Purpose: turn a quadcopter's rotor shaft from the motor's pinion, and pass the rotor's lift to a bearing. Datum: the shaft's lower end, z upward.

- Pinion: PA6, 10 teeth, module 0.35, 20°, profile shift +0.3, on a 14 mm centre distance, covering z = -1 to 2.6. Ratio 7:1.
- Shaft: 1.8 mm up to z = 6.3, then a 2 mm step. A knurl of 1.9 mm over its crests runs from z = 1 to 5.
- Bearing: bronze flange, 5 mm outside and 2.05 mm bore, face at z = 6.4. Lift pushes the gear up against it.
- Room: z = -0.4 to 3.1; nearer the shaft, a 5.4 mm bore is open up to the flange.
- Loads: 8 mN m, 0.6 N lift, up to about 5,000 rpm.
- It spins with the rotor, so keep it light. 400,000 a year.

Seventy teeth with a -0.3 shift match the pinion at 14 mm. I thin the teeth by 0.12 mm for backlash. The wheel comes to 24.9 mm across, and the tooth load is 8 / 12.25 = 0.65 N, which a 2 mm face carries easily.

Acetal slides well on bronze and holds its size in damp air. It is injection moulded, with teeth, rim and hub in one mould half to keep them concentric.

To save mass, the web inside the rim is 0.9 mm thick and has six oval holes of 5.8 x 4.6 mm. Small fillets of 0.3 mm join it to rim and hub.

The hub is 4 mm across and 5.9 mm long. It stops against the shaft's step and is also the thrust face: 0.6 N on 9.3 mm² is 0.06 MPa. Its 1.74 mm bore presses over the knurl, with a short lead-in at the top.

The model, in CadQuery:

```python
"""Main gear, z upward from its lower face, which lies 0.4 mm above the shaft's lower end. GEAR_Z and SKIRT_Z count from a level 4 mm above that end."""

import math
import cadquery as cq

DRAFT = 0.6
ROOT_ROUND = 0.3
MODULE = 0.35
GEAR_TEETH = 70
SHIFT = 0.3
BACKLASH = 0.12
GEAR_ADDENDUM, DEDENDUM = 0.9, 1.35  # in modules; the wheel's short tips clear the pinion's roots
KNURL_FIT = 0.06
SKIRT_Z = 3
SHAFT_END_D = 1.8
BUSH_FLANGE_T = 0.6
END_PLAY = 0.2
GEAR_Z, GEAR_W, GEAR_WEB, GEAR_RIM_R, HUB_D, GEAR_HOLES = -3.6, 2, 0.9, 10.8, 4, 6
HUB_L = SKIRT_Z - BUSH_FLANGE_T - END_PLAY / 2 - GEAR_Z


def slope(degrees):
    return math.tan(math.radians(degrees))


def peg(d, z0, z1, draft=DRAFT):
    """A round boss or core pin, d across at z0 and wider by its draft toward z1."""
    height = abs(z1 - z0)
    return cq.Workplane(
        obj=cq.Solid.makeCone(
            d / 2, d / 2 + height * slope(draft), height, cq.Vector(0, 0, z0), cq.Vector(0, 0, z1 - z0)
        )
    )


def gear_outline(teeth, shift, addendum=1, backlash=0):
    """Involute teeth of 20 degrees, the first on +x."""
    pitch, angle = MODULE * teeth / 2, math.radians(20)
    base, tip, root = pitch * math.cos(angle), pitch + MODULE * (addendum + shift), pitch - MODULE * (DEDENDUM - shift)
    foot = root + MODULE / 4

    def involute(r):
        a = math.acos(min(base / r, 1))
        return math.tan(a) - a

    def half(r):
        return (MODULE * (math.pi / 2 + 2 * shift * math.tan(angle)) - backlash) / (2 * pitch) + involute(pitch) - involute(r)

    def at(r, side, k):
        a = 2 * math.pi * k / teeth + side * half(r)
        return r * math.cos(a), r * math.sin(a)

    middle = (foot + tip) / 2
    outline = cq.Workplane("XY").moveTo(*at(foot, -1, 0))
    for k in range(teeth):
        outline = (
            outline.threePointArc(at(middle, -1, k), at(tip, -1, k))
            .lineTo(*at(tip, 1, k))
            .threePointArc(at(middle, 1, k), at(foot, 1, k))
            .threePointArc(at(root, 0, k + 0.5), at(foot, -1, k + 1))
        )
    return outline.close()


gear = (
    gear_outline(GEAR_TEETH, -SHIFT, GEAR_ADDENDUM, BACKLASH)
    .extrude(GEAR_W)
    .cut(peg(2 * GEAR_RIM_R, GEAR_WEB, GEAR_W, 3))
    .union(peg(HUB_D, HUB_L, 0))
)
gear = gear.edges().filter(lambda e: abs(e.Center().z - GEAR_WEB) < 0.01).fillet(ROOT_ROUND)

holes = cq.Workplane("XY").polarArray(6.8, 0, 360, GEAR_HOLES).ellipse(2.9, 2.3).extrude(GEAR_WEB)
bore = cq.Workplane("XY").circle((SHAFT_END_D - KNURL_FIT) / 2).extrude(HUB_L)
gear = gear.cut(holes).cut(bore).cut(peg(SHAFT_END_D - KNURL_FIT, HUB_L - 0.3, HUB_L, 15))

result = gear
```
